- Closes the top of a cable junction box in front of a robot's shoulder motor, and comes off whenever a line is replaced.
- Box: milled aluminium, 74 mm wide and 82 mm long. The back is square with 2 mm corners; the front is a half circle of 37 mm radius.
- Its side walls are 4 mm thick, with a flat rim.
- Three M3 threads, measured from the back's middle: 5 mm forward and 32 mm to each side, and 77 mm forward on the centreline.
- Cables inside don't press on the lid. A hand may lean on it.
- Nothing stands close above it.
- Dry indoor air, in plain view. 400 wanted per year.

A flat rim needs only a flat lid. I laser-cut it from 2 mm aluminium 5052-H32 and paint it. The sheet is stiff enough for a hand over the 66 mm between the side walls, and needs no flange or bend.

The outline repeats the box's: square at the back with 2 mm corners, round at the front with a 37 mm radius. Flush edges leave no lip for the hanging lines to catch on.

Three holes of 3.4 mm match the M3 threads. That is 0.4 mm of clearance, enough to take up the position errors of box and lid. With two screws at the back and one at the front, the lid also goes on only with its round end forward. Plain screw heads stand on top, so the thin sheet needs no countersinks.

The model, in CadQuery:

```python
"""Shoulder lid."""

import cadquery as cq

CLEAR = {3: 3.4, 4: 4.5, 5: 5.5, 6: 6.6, 8: 9, 10: 11, 12: 13.5}

half = 37
length = 82
height = 38
JUNCTION_LID = 2

lid_holes = [(5, 5 - half), (5, half - 5), (length - 5, 0)]
straight = length - half

result = (
    cq.Workplane("XY", origin=(0, 0, height))
    .moveTo(straight, half)
    .lineTo(0, half)
    .lineTo(0, -half)
    .lineTo(straight, -half)
    .threePointArc((length, 0), (straight, half))
    .close()
    .extrude(JUNCTION_LID)
    .edges("|Z and <X")
    .fillet(2)
    .faces(">Z")
    .workplane(origin=(0, 0, 0))
    .pushPoints(lid_holes)
    .hole(CLEAR[3])
)
```
